A finger-turned catch holds each of a drone's two batteries in its bay, and a third holds the cargo lid.

- It lies on a flat post face and turns 90° on a 5 mm shoulder screw. With a 0.7 mm spring washer, 5.7 mm is free under the screw's head.
- The batteries start 5.5 mm either side of the pivot, and their tails 6 mm. At one end of its turn the catch must cover one battery, and at the other end only its neighbour.
- A fixed 3 mm pin stands 15 mm from the pivot and limits the turn.
- A sprung 3 mm ball, 10 mm from the pivot on the same line, stands 0.6 mm out of the face and should hold both end positions.
- A 4.4 kg battery pulls with up to 75 N.
- Rain, gloves, daily use; 900 a year.

Covering one side and then the other in a quarter turn calls for a quadrant. Its two straight edges pass 5 mm from the pivot, so the freed battery, which starts at 5.5 mm, slides past. The quadrant reaches 20 mm and laps the held battery by 14 mm.

It is flat, so I cut it by laser from 5 mm 6061 plate, which fills the room under the screw's head and gives a finger an edge to push.

A curved slot, 3.6 mm wide at 15 mm radius, runs over the fixed pin, and its ends stop the turn at 90°. Two 2.4 mm holes at 10 mm radius catch the ball. A 3 mm ball sinks 0.6 mm into such a hole, exactly as far as it stands out, so it only just meets the rim and no longer presses on it. It must be pushed back before the catch can turn, and the spring washer's friction keeps the catch from rattling. The pivot and detent holes are drilled for accuracy. Anodising resists the ball's wear.

The model, in build123d:

```python
"""Turn lock. A quadrant with a slot for its stop pin and a detent hole for each end."""

import math
from build123d import *

LOCK_HUB = 5
LOCK_REACH = 20
LOCK_T = 5
LOCK_TURN = 90
LOCK_D = 5
LOCK_STOP_AT = 15
LOCK_STOP_D = 3
LOCK_SLOT = 3.6
DETENT_AT = 10
DETENT_D = 2.4


def rounded(points):
    """A closed wire through corners (u, v) or (u, v, radius)."""
    spots, corners = [Vector(p[0], p[1]) for p in points], []
    for k, p in enumerate(points):
        here = spots[k]
        back, on = (spots[k - 1] - here).normalized(), (spots[(k + 1) % len(spots)] - here).normalized()
        half = math.radians(back.get_angle(on)) / 2
        if len(p) < 3 or not p[2]:
            corners.append([here])
            continue
        run, rise = p[2] / math.tan(half), p[2] / math.sin(half) - p[2]
        corners.append([here + back * run, here + (back + on).normalized() * rise, here + on * run])
    edges = []
    for corner, following in zip(corners, corners[1:] + corners[:1]):
        if len(corner) == 3:
            edges.append(Edge.make_three_point_arc(*corner))
        if (corner[-1] - following[0]).length > 1e-6:
            edges.append(Edge.make_line(corner[-1], following[0]))
    return Wire(edges)


UP = (0, 0, 1)


def plate(plan, thickness, holes=(), cuts=()):
    """A flat piece on z = 0; holes: (x, y, diameter)."""
    with BuildPart() as flat:
        with BuildSketch():
            add(Face(rounded(plan)))
            for cut in cuts:
                add(Face(rounded(cut)), mode=Mode.SUBTRACT)
            for x, y, d in holes:
                with Locations((x, y)):
                    Circle(d / 2, mode=Mode.SUBTRACT)
        extrude(amount=thickness, dir=UP)
    return flat.part


LOCK_PLAN = [(-LOCK_HUB, LOCK_HUB, LOCK_HUB), (-LOCK_HUB, -LOCK_REACH, 2), (LOCK_REACH, -LOCK_REACH, LOCK_REACH), (LOCK_REACH, LOCK_HUB, 2)]
LOCK_HOLES = [(0, 0, LOCK_D + 0.1), (DETENT_AT, 0, DETENT_D), (0, -DETENT_AT, DETENT_D)]
LOCK_SLOT_TRIM = math.degrees((LOCK_SLOT - LOCK_STOP_D) / 2 / LOCK_STOP_AT)  # so that its ends meet the pin

with BuildPart() as lock:
    add(plate(LOCK_PLAN, LOCK_T, LOCK_HOLES))
    with BuildSketch():
        SlotArc(Edge.make_circle(LOCK_STOP_AT, start_angle=LOCK_SLOT_TRIM - LOCK_TURN, end_angle=-LOCK_SLOT_TRIM), LOCK_SLOT)
    extrude(amount=LOCK_T, dir=UP, mode=Mode.SUBTRACT)

result = lock.part
```
